Six of these screws level a machine frame, so we need 720 a year. Heights are from the floor.

The frame's iron underside stands at 50 mm and must come down at least 8 mm. It has an M20 x 1.5 thread, 45 deep; keep at least 25 mm engaged. A thin nut, 10 high and 30 across flats, locks the screw against the underside.

Below, the screw stands in a loose pad: a 120 degree cone, 20 across at its mouth at 14 mm, over an 11 mm hole that opens at 6.5 mm into a recess 22 wide. The pad must tilt 1 degree and stay on when the frame is lifted, held by an M6 x 10 screw and a washer 18 across and 1.6 thick.

One screw may carry 4,200 N. It is turned under load by spanner, among oil and chips.

C45 hexagon bar, 30 mm across flats, is turned from both ends and blackened. The bar's own flats take the spanner, the same size as the nut's, so nothing needs milling.

The lower end is a ball of 15 mm radius. It touches the cone on a 15 mm circle, midway up its face. A 10 mm spigot passes through the 11 mm hole; 0.5 mm of play, 19 mm below the ball's centre, allows 1.5 degrees of tilt. The spigot ends 6 mm above the floor, so the washer leaves the pad 0.5 mm loose.

The 14 mm hexagon ends at 29.3 mm. With the nut above it, 10.7 mm of adjustment remains. The 51 mm stem has 30 mm in the iron at full height and 41 mm at the lowest.

In the thread relief, 17.7 mm across, 4,200 N gives 17 MPa. Turning it under that load takes about 13 N m.

The model, in CadQuery:

```python
"""Levelling screw."""

import math
import cadquery as cq

DRILL_POINT, HEX_CHAMFER = 118, 30  # degrees
LEAD_IN = 0.5  # chamfer on the spigot's end; the M6 hole in it has none at its mouth
LEVEL_D = 20
LEVEL_L = 51
LEVEL_AF, LEVEL_HEX_H, LEVEL_CHAMFER = 30, 14, 1.2  # room for a 30 mm spanner under the one on the nut
LEVEL_RELIEF_D, LEVEL_RELIEF_W = 17.7, 4.15
BALL_R, BALL_D, SPIGOT_D, SPIGOT_Z = 15, 22, 10, 6
PAD_H = 14
PAD_CONE_D = 20
PAD_CONE = 120
KEEPER_D = 6
KEEPER_PITCH = 1
KEEPER_THREAD = 11
CONE_SLOPE = math.radians(90 - PAD_CONE / 2)
BALL_Z = PAD_H - PAD_CONE_D / 2 * math.tan(CONE_SLOPE) + BALL_R / math.cos(CONE_SLOPE)
HEX_Z = BALL_Z - math.sqrt(BALL_R**2 - (BALL_D / 2) ** 2)
SPIGOT_TOP = BALL_Z - math.sqrt(BALL_R**2 - (SPIGOT_D / 2) ** 2)
STEM_Z = HEX_Z + LEVEL_HEX_H


def point_length(d):
    return d / 2 / math.tan(math.radians(DRILL_POINT / 2))


def tap_drill(d, pitch):
    return math.floor(10 * (d - pitch)) / 10


def drill_depth(thread, pitch):
    """The full diameter of a tapping drill goes two pitches past a blind thread."""
    return thread + 2 * pitch


def turned(points):
    """A solid turned about the z axis from its (radius, z) outline."""
    return cq.Workplane("XZ").polyline(points).close().revolve(360, (0, 0, 0), (0, 1, 0))


def tapped(d, pitch, thread):
    """A blind tapped hole from z = 0 upward, with a drill's point."""
    drill, depth = tap_drill(d, pitch), drill_depth(thread, pitch)
    return turned([(0, 0), (d / 2, 0), (d / 2, thread), (drill / 2, thread), (drill / 2, depth), (0, depth + point_length(drill))])


def hexagon(across_flats, height):
    """A hexagon standing on z = 0, its corners chamfered at both ends."""
    flat, corner = across_flats / 2, across_flats / math.sqrt(3)
    drop = (corner - flat) * math.tan(math.radians(HEX_CHAMFER))
    blank = turned([(0, 0), (flat, 0), (corner, drop), (corner, height - drop), (flat, height), (0, height)])
    return blank.intersect(cq.Workplane("XY").polygon(6, 2 * corner).extrude(height))


head = hexagon(LEVEL_AF, LEVEL_HEX_H).translate((0, 0, HEX_Z))
keeper_hole = tapped(KEEPER_D, KEEPER_PITCH, KEEPER_THREAD).translate((0, 0, SPIGOT_Z))
top, neck = STEM_Z + LEVEL_L, STEM_Z + LEVEL_RELIEF_W

# Threaded stem with its relief
stem = turned(
    [
        (0, STEM_Z),
        (LEVEL_RELIEF_D / 2, STEM_Z),
        (LEVEL_RELIEF_D / 2, neck),
        (LEVEL_D / 2, neck),
        (LEVEL_D / 2, top - LEVEL_CHAMFER),
        (LEVEL_D / 2 - LEVEL_CHAMFER, top),
        (0, top),
    ]
)

# Ball end and the spigot that passes through the pad
mid_r = (SPIGOT_D + BALL_D) / 4
ball_end = (
    cq.Workplane("XZ")
    .moveTo(BALL_D / 2, HEX_Z)
    .lineTo(0, HEX_Z)
    .lineTo(0, SPIGOT_Z)
    .lineTo(SPIGOT_D / 2 - LEAD_IN, SPIGOT_Z)
    .lineTo(SPIGOT_D / 2, SPIGOT_Z + LEAD_IN)
    .lineTo(SPIGOT_D / 2, SPIGOT_TOP)
    .threePointArc((mid_r, BALL_Z - math.sqrt(BALL_R**2 - mid_r**2)), (BALL_D / 2, HEX_Z))
    .close()
    .revolve(360, (0, 0, 0), (0, 1, 0))
)

screw = head.union(stem).union(ball_end).cut(keeper_hole)

result = screw
```
